A bomb-disposal robot needs 240 wheel rims a year, each carrying an airless rubber tyre through mud and hosing down, with up to 25 N m of drive torque. Measured outward from the hub's flange face (70 mm across), the hub offers a 45.96 mm spigot 5 mm long and three 6 mm pins, 4 mm long, on a 59 mm circle at 30°, 150° and 270°; an M45 nut, 68 mm across, clamps the rim from outside. The tyre has a 146 mm bore and beads 70 mm apart over their outer faces, with its middle 38 mm from the datum. It has twelve round ribs of 12.9 mm on a 154.5 mm circle, the first at 15°, from 14.5 mm outward, and a flat ring with six M3 screws on a 139 mm circle, the first at 0°, closes its outer side at 72 mm.

The rim must centre on the hub, take torque from three pins and pass it to rubber without slip. I turn it from acetal, which does not rust and cuts easily, then mill the grooves and holes.

A 6 mm web sits between flange and nut. Its 46.2 mm bore is on the spigot before the pins pass the 0.8 mm chamfers of their holes. At 25 N m each pin carries 25 / 0.0295 / 3 = 282 N, about 17 MPa on the 2.8 mm where pin and hole both have their full width.

The barrel is 149.5 mm across, so the tyre is stretched on by 3.5 mm. A lip at 4 mm and the ring at 72 mm leave 68 mm for 70 mm of bead, a squeeze of 1 mm a side. Twelve grooves, 4 mm deep, are there for the ribs, but the tyre as given does not fill them: its ribs stand only 2.2 mm proud of its bore, and the stretch carries them 1.75 mm outward. That leaves about 1.2 mm of play on each side at a groove's mouth, so the tyre can shift when the drive reverses. Grooves on a 158 mm circle would close that play, but they would hold the ribs only 2.2 mm deep, on flanks that lean 41° or more, where the ribs could climb out. So before rims and tyres are made, the tyre's designer must move the ribs from the 154.5 mm circle to one of 151 mm. They then stand 3.95 mm proud, the stretch brings them onto the 154.5 mm circle of the rim's grooves, and they fill these and carry 25 N m at about 0.12 MPa. The wall is 8.75 mm thick and keeps 4.75 mm under each groove; the M3 threads stand between grooves.

The model, in CadQuery:

```python
"""Rim. z points outward, and the hub's flange face is at z = 198 (RIM_IN)."""

import cadquery as cq

TYRE_MID = 236
TYRE_BORE = 146
RIM_IN, RIM_OUT, RIM_BORE, RIM_LIP, RIM_WEB = 198, 270, 132, 156, 6
TYRE_RIBS = 12
RIB_D = 13
RIB_CIRCLE = 154.5  # the tyre's ribs stretch out to this circle once they are moulded on one of 151, not 154.5 as given
RIB_FROM = 212
HUB_D = 46
HUB_CIRCLE = 59
PITCH = {2: 0.4, 2.5: 0.45, 3: 0.5, 4: 0.7, 5: 0.8, 6: 1, 8: 1.25}
LEAD = 0.4  # lead-in chamfer on square outside corners


def tapped(d, depth, top):
    """A blind tapped hole with its tap drill, about z, down from top."""
    p = PITCH[d]
    end = top - depth
    return (
        cq.Workplane("XZ")
        .polyline([
            (0, top),
            (d / 2, top),
            (d / 2, end),
            ((d - p) / 2, end),
            ((d - p) / 2, end - 2 * p),
            (0, end - 2 * p - 0.3 * (d - p)),
        ])
        .close()
        .revolve(360, (0, 0), (0, 1))
        .val()
    )


bead, well = TYRE_MID - 34, TYRE_BORE + 3.5  # the tyre is stretched on
hub_r, lip_r, well_r, bore_r = (HUB_D + 0.2) / 2, (RIM_LIP - 2) / 2, well / 2, RIM_BORE / 2
web = RIM_IN + RIM_WEB

rim = (
    cq.Workplane("XZ")
    .moveTo(hub_r, RIM_IN + 1)
    .lineTo(hub_r + 1, RIM_IN)
    .lineTo(lip_r - LEAD, RIM_IN)
    .lineTo(lip_r, RIM_IN + LEAD)
    .lineTo(lip_r, bead - LEAD)
    .lineTo(lip_r - LEAD, bead)
    .lineTo(well_r, bead)
    .lineTo(well_r, RIM_OUT - LEAD)
    .lineTo(well_r - LEAD, RIM_OUT)
    .lineTo(bore_r + LEAD, RIM_OUT)
    .lineTo(bore_r, RIM_OUT - LEAD)
    .lineTo(bore_r, web + 4)
    .tangentArcPoint((bore_r - 4, web), relative=False)
    .lineTo(hub_r + LEAD, web)
    .lineTo(hub_r, web - LEAD)
    .close()
    .revolve(360, (0, 0), (0, 1))
)

ribs = (
    cq.Workplane("XY", origin=(0, 0, RIB_FROM))
    .polarArray(RIB_CIRCLE / 2, 180 / TYRE_RIBS, 360, TYRE_RIBS)
    .circle(RIB_D / 2)
    .extrude(RIM_OUT - RIB_FROM)
)
drive_pins = (
    cq.Workplane("XY", origin=(0, 0, RIM_IN))
    .polarArray(HUB_CIRCLE / 2, 30, 360, 3)
    .circle(6.2 / 2)
    .extrude(RIM_WEB)
)
rim = rim.cut(ribs).cut(drive_pins)
rim = rim.faces("<Z").edges(cq.selectors.RadiusNthSelector(0)).chamfer(0.8)

# M3x12 bead screws, which clamp 3 before the thread begins
bead_tap = tapped(3, 12 + 1.5 * PITCH[3] - 3, RIM_OUT)
bead_screws = (
    cq.Workplane("XY")
    .polarArray(139 / 2, 0, 360, 6)
    .eachpoint(lambda at: bead_tap.moved(at), True)
)

result = rim.cut(bead_screws)
```
